An upright shaft takes the drive from a toy's gearbox up to a pinion that turns display cogs. Heights are from the lower face of the gear that drives it. That gear is 6 mm high and is pressed on through a 1.94 mm bore. The shaft runs in plain 2.2 mm plastic bores at −2.5 to 0, 6.2 to 8.7 and 32.3 to 36.4 mm, and passes a 4 mm hole in a circuit board at 28.4 mm. The pinion occupies 36.6 to 40.3 mm, must turn with the shaft and has to lift off by hand; a cover's fin lies at 40.6 mm. It turns at 333 rpm, and a jammed cog can load it with 50 mN·m. Production is 100,000 toys a year, one shaft in each.

The bores call for a 2 mm shaft: 0.2 mm loose in the bearings and 0.06 mm tight in the gear, where a knurl grips. Steel wire of that size needs no turning. A header cuts it to 42.2 mm, points both ends by 0.3 mm so that they find their bores, and forms the drive for the pinion in the same run.

That drive is a square, 1.4 mm across its flats, on the top 3.5 mm. Its corners measure 1.98 mm, so it stays inside the round wire and the shaft still passes up through every bearing. A press fit would also turn the pinion, but it could not be lifted off by hand.

A jam puts 50 N·mm on the square: 50 / (0.208 × 1.4³) = 88 MPa in shear, which drawn C10C wire stands. The shaft ends at 40.1 mm, just below the pinion's top and 0.5 mm under the fin.

The part in CadQuery (millimetres):

```python
"""Middle shaft. z = 0 is its lower end, 2.1 mm below the gear's lower face.

The knurl for the gear, from z = 2.5 to 8, is not modelled; SHAFTS lists each shaft's length and knurled stretches.
"""

import cadquery as cq

LEAD_IN = 0.3
SHAFT = 2
HUB = 4.6
TOP_COG_Z = 71.1
COG_SQUARE = 1.4
GEAR_SHAFT_Z = 32.4
SHAFTS = {
    "turret shaft": (28.4, [(0.5, 3.5), (19.9, 25.4)]), "middle shaft": (42.2, [(2.5, 8)]), "rear shaft": (13.5, [(2.5, 8), (10.7, 13.1)]),
    "lay pin": (11, [(0.3, 2)]), "drive axle": (23.8, [(0.5, 3.6), (6.7, 9.7), (20.2, 23.3)]), "rear axle": (58, [(0.5, 3.6), (54.4, 57.5)]),
}


def shaft_profile(name):
    """Radius and z round a pointed shaft."""
    length, r = SHAFTS[name][0], SHAFT / 2
    return [(0, 0), (r - LEAD_IN, 0), (r, LEAD_IN), (r, length - LEAD_IN), (r - LEAD_IN, length), (0, length)]


def shaft(name):
    return cq.Workplane("XZ").polyline(shaft_profile(name)).close().revolve(360, (0, 0), (0, 1))


SQUARE_Z = (TOP_COG_Z - GEAR_SHAFT_Z, SHAFTS["middle shaft"][0])

# for the cog pinion
around_square = (
    cq.Workplane("XY", origin=(0, 0, SQUARE_Z[0]))
    .circle(HUB / 2)
    .rect(COG_SQUARE, COG_SQUARE)
    .extrude(SQUARE_Z[1] - SQUARE_Z[0])
)

result = shaft("middle shaft").cut(around_square)
```
